- Inner half of a toy robot's left shin and foot, holding a wheel drive.
- Datum: floor under the knee, foot's middle plane; y rearward, z up, v inward. Millimetres.
- Outer half: joint face leans from v 0 at the floor to v 8 at the knee. Four 2.2 screws enter from this side at (-38.5, 15.5), (-16, 69.3), (0, 83), (17, 51).
- Gearcase face at v 10, with 2.5 pegs, 2.5 long, at (-7, 10) and (-3.5, 45).
- Wheel 24 across on (13, 12), v 10.4 to 15.4.
- Rollers 10 across, 14 wide, at (-30, 5) and (34.5, 5.55), on 2 x 20 pins.
- Knee (0, 83): thigh knuckle reaches v 20.3, bore 7.25.
- Link pin 3 across at (-8.5, 75.5), ending at v 21; 62 N on this end. The 4 thick link is centred on v 8.
- The other foot's space starts at v 37.
- 100,000 a year.

Knee, link, rollers and drive are all held in this half, so shin and foot are one ABS moulding with no ankle joint to work loose. The wall is 1.7 mm and everything inside draws along v.

Two sockets with 2.7 bores take the gearcase pegs and stand 0.05 off its face, which locates the drive without screws. The sole sits 2.5 above the floor and is open only round the wheel and rollers. Bosses beside the rollers seat 2.8 mm of each pin.

The knee pocket ends at v 20.5, leaving the knuckle 0.2. In it stands a 7 mm boss that is both the thigh's bearing and the well of the knee screw, so the hinge needs no pin of its own.

The link pin fits closely in the last 4 mm of a boss that runs from the wall almost to the link: 62 N over 3 x 4 mm is about 5 MPa if it bears evenly. At toe and calf the screw wells reach 6 and 7 mm across the joint, to keep the other half's posts short. The ankle disc is ornament.

CAD program (CadQuery, mm):

```python
"""Left shin inner."""

import math
import cadquery as cq

Z = cq.Vector(0, 0, 1)
WALL = 1.7
DRAFT = math.tan(math.radians(2))
PIN_DRAFT = math.tan(math.radians(0.7))
PLAY = 0.2  # between moulded pieces that move
OVERRUN = 2  # a body runs this far past its parting before it is trimmed
CLEAR_D = 2.5
POST_D, WELL_D, WELL_BOSS_D = 4.4, 4.6, 7
SPIGOT, WELL_FLOOR = 1.5, 1.5
PEG_D = 2.5
HIP_X = 29.5
FOOT_X = 37.5
KNEE_Z = 83
SHIN_SLANT = (HIP_X - FOOT_X) / KNEE_Z  # the seam leans from the middle of the foot to the knee
SOLE = ([(2.5, -44, 36, 24, 24.5), (4.5, -46.5, 38, 25.5, 26.5), (12, -47.2, 38.5, 25.3, 27, -0.13), (13.2, -45.8, 37, 24, 25.5, -0.13)], (0.66, 0.76, 0.45), "ruled")
TOE_CAP = ([(5, -46.4, 20, 24.4, 25.4), (14, -46.4, 20, 23.8, 26), (23, -44, 13, 21, 25.5), (30, -38, 5, 17, 23), (35, -30.5, -3, 11, 18), (38, -23, -10, 4, 9)], (0.6, 0.66, 0.52), "smooth")
HEEL = ([(4.7, -12, 36.2, 22, 23), (15, -12, 36, 21, 23.5), (18, -10, 33.5, 19, 22)], (0.76, 0.76, 0.45), "ruled")
SHIN = ([(9, -16, 31, 18.5, 19), (28, -18, 32, 18.5, 22.5), (44, -19, 31.5, 18.5, 23.3), (56, -19, 24.5, 17.5, 21), (65, -21, 15, 16, 17.5), (74, -25.3, 10, 16.5, 16.8)], (0.66, 0.7, 0.52), "smooth")
SHIN_COLLAR = ([(67, -19, 9, 13, 13), (72.8, -26.2, 11.5, 17.8, 18), (78.5, -22.5, 10, 15.5, 15.5)], (0.76, 0.8, 0.5), "ruled")
INSTEP = ([(28, -23, -8, 7, 10), (42, -22.5, -8, 6, 10), (44.3, -20.5, -8, 4.5, 8.5)], ((2, 2), (1, 1), 1), "ruled")
ANKLE, ANKLE_R, ANKLE_RING_R, ANKLE_OUT = (9, 30.5), 14.5, 7, 26.5
KNEE_R = 9.5
KNEE_OUT = 19.5
KNUCKLE_HALF = 12.3
TOE_SEAM = [(-38, 34), (-35, 29.5), (-32.5, 25.3), (-27.5, 20.5), (-20, 18.7), (-14, 15), (-10, 11.8)]
KNEE_CHEEK = [(-15.5, 74), (0, 74), (0, 86), (-15.5, 83.3)]
SHIN_SCREWS = {(-38.5, 15.5): 6, (-16, 69.3): 0, (0, KNEE_Z): 0, (17, 51): 7}
LINK = (-8.5, -7.5)  # from hip and knee to the pins of the link that keeps the sole level
LINK_T = 4
LINK_PIN_D, LINK_PIN_L, LINK_BOSS_D, LINK_SEAT = 3, 26, 4.7, 4  # the lower eye turns on a steel pin, which is shut in between seats at the shin's walls
WHEEL_D = 24
WHEEL_W = 5
WHEEL_X = 9.4
AXLE = (13, WHEEL_D / 2)
CASE_X = -1
CASE_HALF = 9
CASE_PEGS = [(-7, 10), (-3.5, 45)]
ROLLER_D, ROLLER_W, ROLLER_PIN_D, ROLLER_PIN_L = 10, 14, 2, 20
ROLLERS = [(-30, ROLLER_D / 2), (34.5, ROLLER_D / 2 + 0.55)]  # the heel's rides clear when play and tyres have given, so that the tyres grip


def spot(u, z, v=0.0):
    """The point u across, z up and v along the pull, which is -X."""
    return cq.Vector(-v, u, z)


def level(z):
    """Where the slanting seam lies along the pull at the height z."""
    return -SHIN_SLANT * z


def eased(points, ease=0.0, sharp=()):
    """A closed wire through corner points, each corner rounded over the length ease."""
    if not ease:
        return cq.Wire.makePolygon(points, close=True)
    corners = []
    for k, point in enumerate(points):
        ways = [other - point for other in (points[k - 1], points[(k + 1) % len(points)])]
        corners.append([point if k in sharp else point + way.normalized() * min(ease, 0.45 * way.Length) for way in ways])
    edges = []
    for k, (before, after) in enumerate(corners):
        if k not in sharp:
            edges.append(cq.Edge.makeBezier([before, points[k], after]))
        edges.append(cq.Edge.makeLine(after, corners[(k + 1) % len(points)][0]))
    return cq.Wire.assembleEdges(edges)


def pole_curve(poles, knots):
    """The cubic spline with these poles and single inner knots, drawn through its points at the knots."""
    points = [poles[0]]
    for j in range(4, len(poles)):
        a, b, t, c, d = knots[j - 2:j + 3]
        p, q, r = poles[j - 3:j]
        before = p + (q - p) * ((t - a) / (c - a))
        after = q + (r - q) * ((t - b) / (d - b))
        points.append(before + (after - before) * ((t - b) / (c - b)))
    points.append(poles[-1])
    tangents = [(poles[1] - poles[0]) * (3 / (knots[4] - knots[3])), (poles[-1] - poles[-2]) * (3 / (knots[-4] - knots[-5]))]
    return cq.Edge.makeSpline(points, tangents=tangents, parameters=knots[3:-3], scale=False)


def inset(outline, by):
    """An outline with every side moved inward."""
    turn = math.copysign(1, sum(a[0] * b[1] - a[1] * b[0] for a, b in zip(outline, [*outline[1:], outline[0]])))
    points, moved = [cq.Vector(*p) for p in outline], []
    for k, point in enumerate(points):
        a, b = (Z.cross(side).normalized() * turn for side in (point - points[k - 1], points[(k + 1) % len(points)] - point))
        corner = point + (a + b) * (by / (1 + a.dot(b)))
        moved.append((corner.x, corner.y))
    return moved


def strip(path, width):
    """The outline of a band along a path."""
    points, left, right = [cq.Vector(*p) for p in path], [], []
    normals = [Z.cross(b - a).normalized() for a, b in zip(points, points[1:])]
    for point, a, b in zip(points, [normals[0], *normals], [*normals, normals[-1]]):
        step = (a + b) * (width / 2 / (1 + a.dot(b)))
        left.append((point + step).toTuple()[:2])
        right.append((point - step).toTuple()[:2])
    return left + right[::-1]


def oblong(u0, u1, z0, z1):
    return [(u0, z0), (u1, z0), (u1, z1), (u0, z1)]


def prism(outline, v0, v1, draft=PIN_DRAFT):
    """An outline drawn from v0 to v1; it narrows on the way by its draft."""
    steps = [(v0, 0), (v1, abs(v1 - v0) * draft)]
    return cq.Solid.makeLoft([cq.Wire.makePolygon([spot(u, z, v) for u, z in inset(outline, by)], close=True) for v, by in steps], True)


def turned(profile, at):
    """A profile of (radius, height) revolved about an axis along the pull."""
    return (
        cq.Workplane("XZ", origin=spot(*at).toTuple())
        .polyline([(-h, r) for r, h in profile])
        .close()
        .revolve(360, (0, 0), (1, 0))
        .val()
    )


def rod(at, d, v0, v1, draft=0.0):
    """A round bar along the pull, d across at v0; it widens on the way by its draft."""
    return turned([(0, v0), (d / 2, v0), (d / 2 + abs(v1 - v0) * draft, v1), (0, v1)], at)


def behind(v=0.0):
    """All that lies on the other half's side of the parting."""
    parting = cq.Plane(origin=(SHIN_SLANT * 130 - v, 0, 130), xDir=(0, 1, 0), normal=(1, 0, -SHIN_SLANT))
    return cq.Workplane(parting).box(600, 600, 600, centered=(True, True, False)).val()


def flowing(rows, count):
    """Rows on smooth curves that pass through the given ones and never overshoot them."""
    steps = [math.dist(a[:4], b[:4]) for a, b in zip(rows, rows[1:])]
    rates = [[(q - p) / h for p, q in zip(a, b)] for a, b, h in zip(rows, rows[1:], steps)]
    slopes = [rates[0], *([2 * p * q / (p + q) if p * q > 0 else 0 for p, q in zip(a, b)] for a, b in zip(rates, rates[1:])), rates[-1]]
    out = []
    for i in range(count):
        s, k = i * sum(steps) / (count - 1), 0
        while k < len(steps) - 1 and s > steps[k]:
            s, k = s - steps[k], k + 1
        t, h = s / steps[k], steps[k]
        out.append([(1 + 2 * t) * (1 - t) ** 2 * a + t * (1 - t) ** 2 * h * p + t * t * (3 - 2 * t) * b + t * t * (t - 1) * h * q for a, b, p, q in zip(rows[k], rows[k + 1], slopes[k], slopes[k + 1])])
    return out


def row_at(rows, z):
    a, b = next(((a, b) for a, b in zip(rows, rows[1:]) if z <= b[0]), rows[-2:])
    t = min(max((z - a[0]) / (b[0] - a[0]), 0), 1)
    return [z, *(p + (q - p) * t for p, q in zip(a[1:], b[1:]))]


def row_inside(rows, z, wall):
    """The sizes at z of the surface that lies a wall's thickness inside the rows."""
    near = [(row_at(rows, z + wall * math.sin(k * math.pi / 24)), wall * math.cos(k * math.pi / 24)) for k in range(-12, 13)]
    return [z, max(r[1] + w for r, w in near), min(r[2] - w for r, w in near), min(r[3] - w for r, w in near)]


def section(row, form, wall, lean):
    """One half section: round, with form = (fullness, fullness, place of the crown), or bevelled, with form = (bevel, bevel, ease)."""
    z, u0, u1, high, tilt = row
    past, lean = OVERRUN + 1, min(lean, 0.2 * (u1 - u0) / high)

    def place(u, v):
        h = z + tilt * v
        return spot(u, h, v + level(h))

    def low(v):
        return place(u0 + lean * v, v)

    def far(v):
        return place(u1 - lean * v, v)

    if isinstance(form[0], tuple):
        room = (u1 - u0) / 2 - lean * high
        bevels = []
        for du, dv in form[:2]:
            left = max(1 - wall / (du + dv), 0.4)
            bevels.append((min(du * left, 0.85 * room), min(dv * left, 0.75 * high)))
        (a, b), (c, d) = bevels
        corners = [low(-past), low(high - b), place(u0 + lean * high + a, high), place(u1 - lean * high - c, high), far(high - d), far(-past)]
        return eased(corners, 0 if wall else form[2], sharp=(0, 5))

    k0, k1, crown = form[0], form[1], u0 + (u1 - u0) * form[2]

    def top(u, k):
        return place(crown + (u - crown) * k, high)

    poles = [low(-past), low(-past / 2), low(0), low(high * k0), top(u0 + lean * high, k0), top(crown, 0), top(u1 - lean * high, k1), far(high * k1), far(0), far(-past / 2), far(-past)]
    curve = pole_curve(poles, [0, 0, 0, 0, 0.5, 1, 2, 3, 4, 5, 5.5, 6, 6, 6, 6])
    return cq.Wire.assembleEdges([curve, cq.Edge.makeLine(poles[-1], poles[0])])


def body(shape, wall=0.0):
    """One half of a sculpted body, or with wall the room inside it.

    shape is (rows, form, "smooth" or "ruled"); a row is (z, u0, u1, front or inner depth, back or outer depth, tilt).
    """
    given, form, kind = shape
    rows = []
    for k, row in enumerate(given):
        rows.append([*row[:4], (row[5] if len(row) > 5 else 0) + DRAFT * (1 - 2 * k / (len(given) - 1))])
    fine = flowing(rows, 80) if kind == "smooth" else rows
    z0, z1 = rows[0][0] + wall, rows[-1][0] - wall
    if wall:
        levels = [z0, *(r[0] for r in fine[1:-1] if z0 + 0.4 < r[0] < z1 - 0.4), z1]
        tilts = [row_at(fine, z + wall * (2 * (z - z0) / (z1 - z0) - 1))[4] for z in levels]
        fine = [[*row_inside(fine, z, wall), tilt] for z, tilt in zip(levels, tilts)]
    rows = flowing(fine, 14) if kind == "smooth" else fine
    wires = []
    for k, row in enumerate(rows):
        steep = max(math.hypot(1, max(abs(b[1] - a[1]), abs(b[2] - a[2])) / (b[0] - a[0])) for a, b in zip(rows[max(k - 1, 0):], rows[max(k, 1):k + 2]))
        wires.append(section(row, form, wall, DRAFT * min(steep, 3)))
    return cq.Solid.makeLoft(wires, kind == "ruled").cut(behind(-OVERRUN))


def engraved(outlines, floor, v0=3.0, draft=0.0):
    """Shallow recesses: what lies within the outlines and above the body floor."""
    return [piece for outline in outlines for piece in prism(outline, v0, 45, -draft).cut(floor).Solids()]


def socket(at, d, bore, v0, deep):
    """A boss that stands from the wall down to v0, with a blind hole in its end."""
    return turned([(0, v0 + deep), (bore / 2 - max(deep - 5, 0) * 2 * PIN_DRAFT, v0 + deep), (bore / 2, v0), (d / 2, v0), (d / 2 + 45 * PIN_DRAFT, v0 + 45), (0, v0 + 45)], at)


def well_boss(at, v=0.0):
    """The boss round a screw's well, with the socket that takes a post."""
    r = POST_D / 2 + 0.1
    return turned([(0, v + SPIGOT), (r, v + SPIGOT), (r, v + 0.3), (r + 0.2, v), (WELL_BOSS_D / 2, v), (WELL_BOSS_D / 2 + 45 * PIN_DRAFT, v + 45), (0, v + 45)], at)


def well(at, v=0.0):
    seat = v + SPIGOT + WELL_FLOOR
    return turned([(0, v), (CLEAR_D / 2, v), (CLEAR_D / 2, seat), (WELL_D / 2, seat), (WELL_D / 2 + 45 * PIN_DRAFT, seat + 45), (0, seat + 45)], at)


def joint(at):
    """Where a screw's post meets its well."""
    return level(at[1]) - SHIN_SCREWS[at]


def disc(at, r, r_top, v_base, v_rim, v_top, wall):
    """A round boss with a conical shoulder."""
    return turned([(0, v_base), (r - wall + (v_rim - v_base) * DRAFT, v_base), (r - wall, v_rim - wall / 2), (r_top - wall / 2, v_top - wall), (0, v_top - wall)], at)


def shin_skin(wall):
    """The outer body, or the room inside it."""
    knee, ankle = level(KNEE_Z), level(ANKLE[1])
    parts = [body(shape, wall) for shape in (SHIN, TOE_CAP, SOLE, HEEL, SHIN_COLLAR, INSTEP)]
    parts.append(disc(ANKLE, ANKLE_R, ANKLE_RING_R + 2, ankle - 1.8, ANKLE_OUT - 5, ANKLE_OUT + 1, wall))
    parts.append(disc((0, KNEE_Z), KNEE_R - 0.4, 5.8, knee - 1.8, knee + KNEE_OUT - 3.5, knee + KNEE_OUT, wall))
    if not wall:
        parts.append(prism(KNEE_CHEEK, knee - 1.7, knee + 14.6))
    return parts[0].fuse(*parts[1:])


def disc_marks(at, r, ring_r, top, drop):
    """The sunken ring and the level groove on an ankle or knee disc."""
    ring = turned([(ring_r - 1.1, top - 0.6), (ring_r - 0.2, top - 0.6), (ring_r + 0.5, top + 0.2), (ring_r - 2.6, top + 0.2)], at)
    floor = turned([(0, top - 20), (r + 2, top - 20), (r + 2, top - drop - 2.4), (r, top - drop - 0.5), (ring_r + 1.6, top - 0.45), (0, top - 0.45)], at)
    grooves = [oblong(at[0] + s * (ring_r - 0.6), at[0] + s * (r - 0.8), at[1] - 0.4, at[1] + 0.4) for s in (-1, 1)]
    return [ring, *engraved(grooves, floor, top - 15)]


def make_left_shin_inner():
    """Shin and foot in one: the skin, hollowed round its bosses, with its openings."""
    knee, case = level(KNEE_Z), -CASE_X
    link_pin = (LINK[0], KNEE_Z + LINK[1])

    # ribs and bosses, which end at the wall
    inside = [socket(at, 5.2, PEG_D + PLAY, case + CASE_HALF + 0.05, 9) for at in CASE_PEGS]
    inside += [rod(at, 5, ROLLER_W / 2 + PLAY, 40, PIN_DRAFT).cut(rod(at, ROLLER_PIN_D - 0.4, ROLLER_W / 2, 22, -PIN_DRAFT * 0.8)) for at in ROLLERS]
    shoulder, floor = knee + LINK_T / 2 + PLAY, knee + LINK_PIN_L / 2 + PLAY
    link_boss = rod(link_pin, LINK_BOSS_D, shoulder, 30, PIN_DRAFT)
    inside.append(link_boss)
    knee_boss = well_boss((0, KNEE_Z), knee)

    # openings that reach the parting
    notches = [
        prism(oblong(-16.6, 14, 76, 96), knee - 4, knee + KNUCKLE_HALF + PLAY).cut(knee_boss, link_boss),
        prism(oblong(AXLE[0] - 10.5, AXLE[0] + 11.4, -2, 5.8), -4, case + WHEEL_X + WHEEL_W + 0.8),
    ]
    notches += [prism(oblong(y - 5.5, y + 5.5, -2, 5.6), -4, ROLLER_W / 2 + PLAY) for y, _ in ROLLERS]
    notches += [rod(ROLLERS[1], ROLLER_D + 0.9, -4, ROLLER_W / 2 + PLAY, -PIN_DRAFT)]
    notches += [rod(at, ROLLER_PIN_D + 0.05, ROLLER_W / 2 - 1, ROLLER_PIN_L / 2 + 0.1) for at in ROLLERS]
    notches += [rod(link_pin, LINK_PIN_D + 0.05, floor - LINK_SEAT, end, draft) for end, draft in ((floor, 0), (knee, PIN_DRAFT))]

    # grooves from outside
    marks = disc_marks(ANKLE, ANKLE_R, ANKLE_RING_R, ANKLE_OUT + 1, 6) + disc_marks((0, KNEE_Z), KNEE_R - 0.4, 4.4, knee + KNEE_OUT, 3.5)
    marks += engraved([strip(TOE_SEAM, 0.6)], body(TOE_CAP, 0.45), -3.5, draft=PIN_DRAFT)

    bosses = [*(well_boss(at, joint(at)) for at in SHIN_SCREWS), *inside]
    raised = [well_boss(at, joint(at)).intersect(behind(0.5)) for at in SHIN_SCREWS if SHIN_SCREWS[at]]
    room = shin_skin(WALL).fuse(behind())

    half = shin_skin(0).clean()
    half = half.cut(*marks).clean()
    half = half.cut(room.cut(*bosses)).clean()
    half = half.fuse(*raised).clean()
    half = half.cut(*notches).clean()
    half = half.cut(*(well(at, joint(at)) for at in SHIN_SCREWS)).clean()
    return cq.Workplane(obj=half)


result = make_left_shin_inner()
```
